This part joins a prosthetic hand to its wrist; 100 a year. The hand must come off from outside and go on one way only.

Datum: the front face, on the wrist axis. Distances run toward the elbow; y points to the thumb, z to the back.
- Wrist nose: 39.95 mm across, ending at 9.5. Its 90-degree groove is centred at 13.5.
- Wrist collar: face at 21.5. Keys 12.94 mm wide (back) and 10.94 (palm) reach 16, from radius 22.5 outward.
- Surrounding cuff: bore 48.6 mm. Three 3.4 mm screw holes at 13.5, at 46, 166 and 286 degrees from the back, counted toward the little finger's side.
- Palm plate on the front: M3 at (±9, 14), 3 mm dowel at (0, 12).
- Gear block on the front: M3 at (-8, -15.5) and (4.5, -16), dowel at (11, -14).
- Cable connector: M14 x 1 on the axis, entering from the rear.
- Cover bosses at radius 21: M2 at 2.5 (back) and 3 (palm).
- Loads: 294 N pull, 29 mm off axis; 3 N m twist.

The wrist side calls for a round socket and the hand side for a thick bolting face, so the part is a turned cup in 6061 aluminium.

The cup's bore is 40 mm over a nose of 39.95, and its outside is 48 mm, inside the cuff. The 4 mm wall carries three radial M3 threads, 120 degrees apart. Cone-point screws in them enter the nose's groove, hold the hand on and are reached from outside.

Two slots, 13 and 11 mm wide, take the keys. Being unequal, they admit the hand one way only. At 3 N m each key bears 65 N on 1.5 x 5.5 mm, about 8 MPa.

The floor is 9 mm thick, which gives the four M3 chassis screws nearly two diameters of thread and the dowels a long seat. The connector screws into its centre. In front, a step 42 mm across carries the cover bosses. Two 10 mm holes beside the connector save about 4 g.

The part in OpenSCAD (millimetres):

```openscad
// Hand base.
//
// x = 0 lies 6 mm behind the front face and x runs toward the fingers: a distance d in the brief is x = 6 - d here.

$fn = 96;
eps = 0.01;

PRESS = 0.02;
HINGE_PIN = 3;
PITCH = [[2, 0.4], [2.5, 0.45], [3, 0.5], [4, 0.7]];
LEAD_IN = 0.3;
COLLAR_FRONT = -15.5;
KEYS = [[1, 13], [-1, 11]];  // widths on the back and on the palm side: unequal, so that the hand goes on one way only
KEYWAY_END = -9.7;
HAND_SCREW_X = -7.5;
HAND_SCREWS = [for (k = [0:2]) 46 + 120 * k];
WIRE_BORE = 14;
NOSE_D = 40;
COVER_TAPPED = 4.6;
BASE_D = 48;
BASE_STEP_D = 42;
BASE_FACE = 6;
BASE_FLOOR = -3;
BASE_WINDOW = 10;
BASE_WINDOWS = [[13.3, 2.5], [-13.3, 2.5]];  // for lightness
SHELL_SCREW = [3.5, 0, BASE_STEP_D / 2];  // x, y, foot of the boss
FOOT_SCREWS = [[9, 14], [-9, 14]];
FOOT_DOWEL = [0, 12];
BLOCK_SCREWS = [[-8, -15.5], [4.5, -16]];
BLOCK_DOWEL = [11, -14];
PALM_SCREW = [3, 0, -BASE_STEP_D / 2];  // x, y, foot of the boss

BASE_OUTSIDE = [
    [COLLAR_FRONT, BASE_D - 0.8],
    [COLLAR_FRONT + 0.4, BASE_D],
    [-1, BASE_D],
    [-0.5, BASE_D - 1],
    [-0.5, BASE_STEP_D],
    [BASE_FACE - 0.3, BASE_STEP_D],
    [BASE_FACE, BASE_STEP_D - 0.6]
];
BASE_INSIDE = [
    [COLLAR_FRONT, NOSE_D + 1.2],
    [COLLAR_FRONT + 0.6, NOSE_D],
    [BASE_FLOOR, NOSE_D],
    [BASE_FLOOR, WIRE_BORE + 0.8],
    [BASE_FLOOR + 0.4, WIRE_BORE],
    [BASE_FACE, WIRE_BORE]
];

function reversed(list) = [for (i = [len(list) - 1:-1:0]) list[i]];

// The hole cutters start at z = 0 and run along +z.
module bore(d, depth) {
    translate([0, 0, -eps])
        cylinder(d = d, h = depth + eps);
}

// A blind hole that ends in the point of a 140 degree drill.
module drilled(d, depth) {
    rotate_extrude()
        polygon([[0, -eps], [d / 2, -eps], [d / 2, depth], [0, depth + d / 2 * tan(20)]]);
}

module tapped(size, depth) {
    pitch = lookup(size, PITCH);
    bore(size, depth);
    drilled(size - pitch, depth + 2 * pitch);
}

module lead_in(d) {
    r = d / 2 + LEAD_IN;
    translate([0, 0, -eps])
        cylinder(r1 = r + eps, r2 = 0, h = r + eps);
}

// Revolves [x, diameter] points about x.
module turned(profile) {
    rotate([0, 90, 0])
        rotate_extrude($fn = 192)
            polygon([for (p = profile) [p[1] / 2, p[0]]]);
}

// Places a cutter on the front face, pointing back into the base.
module on_face(at) {
    translate([BASE_FACE, at[0], at[1]])
        rotate([0, -90, 0])
            children();
}

// Places a cutter so many degrees round the wrist from the back of the hand, pointing inward.
module radial(x, angle, r) {
    rotate([angle, 0, 0])
        translate([x, 0, r])
            rotate([180, 0, 0])
                children();
}

difference() {
    turned(concat(BASE_OUTSIDE, reversed(BASE_INSIDE)));

    for (key = KEYS)
        translate([COLLAR_FRONT - eps, -key[1] / 2, min(0, key[0] * 30)])
            cube([KEYWAY_END - COLLAR_FRONT + eps, key[1], 30]);

    for (angle = HAND_SCREWS)
        radial(HAND_SCREW_X, angle, BASE_D / 2)
            bore(3, 5);

    for (at = concat(FOOT_SCREWS, BLOCK_SCREWS))
        on_face(at)
            bore(3, BASE_FACE - BASE_FLOOR + eps);

    for (at = BASE_WINDOWS)
        on_face(at)
            bore(BASE_WINDOW, BASE_FACE - BASE_FLOOR + eps);

    for (at = [FOOT_DOWEL, BLOCK_DOWEL])
        on_face(at) {
            bore(HINGE_PIN - PRESS, BASE_FACE - BASE_FLOOR + eps);
            lead_in(HINGE_PIN);
        }

    translate(SHELL_SCREW)
        rotate([180, 0, 0])
            tapped(2, COVER_TAPPED);
    translate(PALM_SCREW)
        tapped(2, COVER_TAPPED);
}
```
